Please design the floor of a bench plate washer; 300 a year. It ties the two side plates together and carries the plate lift. Measure x from the middle, y from the side plates' front edges.

- It lies on the side plates' inward flanges, which are flat from x = 58 to 82 each side, y = 0 to 406. M4 screws come up through them at x = ±71, y = 30, 52, 150, 345 and 376.
- Front and rear panels end 2.58 mm above the flanges.
- The lift stands on three 15 mm collars with 7.8 mm spigots, 1.8 long, at (±48, 52) and (0, 182), clamped by M4 screws from below. It must shift 1.5 mm each way in x. When a hand leans on a drawn-out plate, the front collars are pressed with 27 N each and the rear one is pulled up with 24 N.
- From below, a fitter must reach pulleys at (0, 76) and (0, 135) and screws at (±15.5, 119.5 and 150.5). A cover closes this access with M4 screws at (0, 57) and (0, 165).
- Spilled salty liquid must run out.

The floor has to be flat, stiff under the lift and open from below, so it is one laser-cut blank of 5052, left bare, since this alloy stands up to salty spills.

- Thickness is 2.28 mm, which passes under the panels with 0.3 mm to spare. The 24 N at the rear collar pulls it up off the flanges, so only the screws hold it, 142 mm apart. Taken as a 100 mm strip over that span, it bends about 0.2 mm.
- Width is 164 mm, to stay on the flat of the flanges and off their bends.
- Twelve 5.4 mm holes take pressed-in M4 nuts, because the sheet is too thin for a lasting thread.
- Three slots, 8 wide and 11 long, run across. They guide the spigots in y and give the 1.5 mm shift in x. The 15 mm collars still cover them at either end.
- The access opening is 44 x 94 mm, from y = 64 to 158, round both pulleys and all four screws.
- Four 6 mm drain holes lie at x = ±52, inboard of the flanges that would block them. They don't empty the access opening: with its cover on, it is a pan 2.28 mm deep, which without a drain of its own would hold about 9 ml of spilled liquid. So the cover's designer is asked for an 8 mm drain hole at (0, 105). It lies under the opening, between the two pulleys, so the floor needs no further cut for it.

The model, in build123d:

```python
"""Floor."""

from build123d import *

SIDES = (-1, 1)
CLINCH = {3: (4.2, 6.3, 1.5), 4: (5.4, 7.9, 2.0), 5: (6.4, 8.7, 2.0)}  # self-clinching nuts: shank, body, height
DEPTH = 406
FLOOR_T, FLOOR_W = 2.28, 164
FEET = [(side * 71, y) for y in (30, DEPTH - 30) for side in SIDES]
FLOOR_SCREWS = [(side * 71, y) for y in (52, 150, 345) for side in SIDES]  # metal on metal, beside the lift and behind it
DRAINS, DRAIN_D = [(side * 52, y) for y in (105, 340) for side in SIDES], 6
HATCH = (-22, 22, 64, 158)
HATCH_SCREWS = [(0, 57), (0, 165)]
LIFT_SHIFT = 3  # the lift's slots in the floor, to centre the wells under the needles
INSET = 3
REAR_Y = DEPTH - INSET
PILLARS = [(side * 48, 52) for side in SIDES] + [(0, 182)]
SLEEVE_D = 8
DOWN = (Align.CENTER, Align.CENTER, Align.MAX)
CUT = Mode.SUBTRACT


def at(point, toward=(0, 0, 1), x_dir=None):
    """A place whose z axis points the given way."""
    return Plane(point, x_dir or ((0, 1, 0) if toward[0] else (1, 0, 0)), toward).location


def facing_up(points, z):
    return [at((x, y, z)) for x, y in points]


def drilled(places, d, depth, point=False):
    with Locations(*places):
        Cylinder(d / 2, depth, align=DOWN, mode=CUT)
    if point:
        with Locations(*[place * Pos(0, 0, -depth) for place in places]):
            Cone(0, d / 2, 0.3 * d, align=DOWN, mode=CUT)


def outline(corners):
    """A face from corners (x, y) or (x, y, radius), counter-clockwise."""
    with BuildSketch() as face:
        Polygon(*[corner[:2] for corner in corners], align=None)
        for x, y, *radius in corners:
            if radius and radius[0]:
                fillet(face.vertices().sort_by_distance((x, y, 0))[0], radius[0])
    return face.sketch


def oblong(x0, x1, y0, y1, r=0):
    return [(x0, y0, r), (x1, y0, r), (x1, y1, r), (x0, y1, r)]


def prism(corners, z0, z1, mode=Mode.ADD, plane=Plane.XY):
    extrude(plane.offset(z0) * outline(corners), amount=z1 - z0, dir=plane.z_dir, mode=mode)


with BuildPart() as floor:
    prism(oblong(-FLOOR_W / 2, FLOOR_W / 2, INSET, REAR_Y, 2), 0, FLOOR_T)
    prism(oblong(*HATCH, 4), 0, FLOOR_T, CUT)
    drilled(facing_up(FEET + FLOOR_SCREWS + HATCH_SCREWS, FLOOR_T), CLINCH[4][0], FLOOR_T)
    drilled(facing_up(DRAINS, FLOOR_T), DRAIN_D, FLOOR_T)
    with BuildSketch(), Locations(*PILLARS):
        SlotCenterToCenter(LIFT_SHIFT, SLEEVE_D)
    extrude(amount=FLOOR_T, mode=CUT)

result = floor.part
```
